The ledge closes the front of a table-top music box and carries three potentiometers. Sizes in mm; x from the left wall's inner face, y from the front wall's rear face.

- Room: 204 between the side walls; a floor panel begins at y 24.2. The top must lie flush with that panel, 3 above the common supports.
- Supports: a bearer along the front wall, 18 deep, with a gap 19 wide under each potentiometer; two posts that take 2.2 screws at (11, 11) and (193, 11).
- Potentiometers at x 37, 63 and 89, y 11, fitted from below: M7 neck 7 long, nut 2 thick. Each has a locating tab 0.9 x 2.4, standing 1.5 high, 7.8 to the left of its axis. Tabs must not show on top.
- Load: 10 N down on any knob.
- Dry rooms; 10 a year.

The ledge has to bridge three short gaps, stop the potentiometers from turning and look plain from above. I rout it from 3 mm MDF, which sets it flush with the floor panel. At 203.6 x 24 it has 0.2 of play at each end.

A 10 N push at the middle of a 19 gap gives 10 × 19 / 4 = 48 N mm. Beside the neck's hole, 16.7 of width remain, or 25 mm³ of section modulus, so the stress is 1.9 MPa. That is low for MDF, and no rib is needed.

The necks pass through 7.3 holes. With 3 of panel and 2 of nut, 2 of the thread stand clear. The tabs sit in blind holes 3 across and 1.7 deep, drilled from below; 1.3 of board stays above them, so the top is unbroken. Two 2.6 holes take the post screws.

The part in FreeCAD (millimetres):

```python
"""Ledge. x and y run from the outer faces of the left and front walls, 3 outside their inner faces; z = 0 is the underside."""

import FreeCAD as App
import Part
from FreeCAD import Vector

SMALL_CLEAR = 2.6
BOARD = 3  # fibreboard
WIDTH = 210
INNER = WIDTH - 2 * BOARD
PANEL_PLAY = 0.2
POST_W = 22
POST_X = (BOARD + POST_W / 2, WIDTH - BOARD - POST_W / 2)
POST_SCREW_Y = 14
LEDGE_D = 24
KNOB_X, KNOB_Y = (40, 66, 92), 14
POT_TAB = 7.8


def holes(points, d, depth=BOARD):
    """Round holes, up from the underside."""
    return [Part.makeCylinder(d / 2, depth, Vector(x, y, 0)) for x, y in points]


ledge = Part.makeBox(INNER - 2 * PANEL_PLAY, LEDGE_D, BOARD, Vector(BOARD + PANEL_PLAY, BOARD, 0))
ledge = ledge.cut(holes([(x, POST_SCREW_Y) for x in POST_X], SMALL_CLEAR))
ledge = ledge.cut(holes([(x, KNOB_Y) for x in KNOB_X], 7.3))  # M7 potentiometer bush
ledge = ledge.cut(holes([(x - POT_TAB, KNOB_Y) for x in KNOB_X], 3, 1.7))  # the potentiometers' tabs

result = ledge
Part.show(result)
```
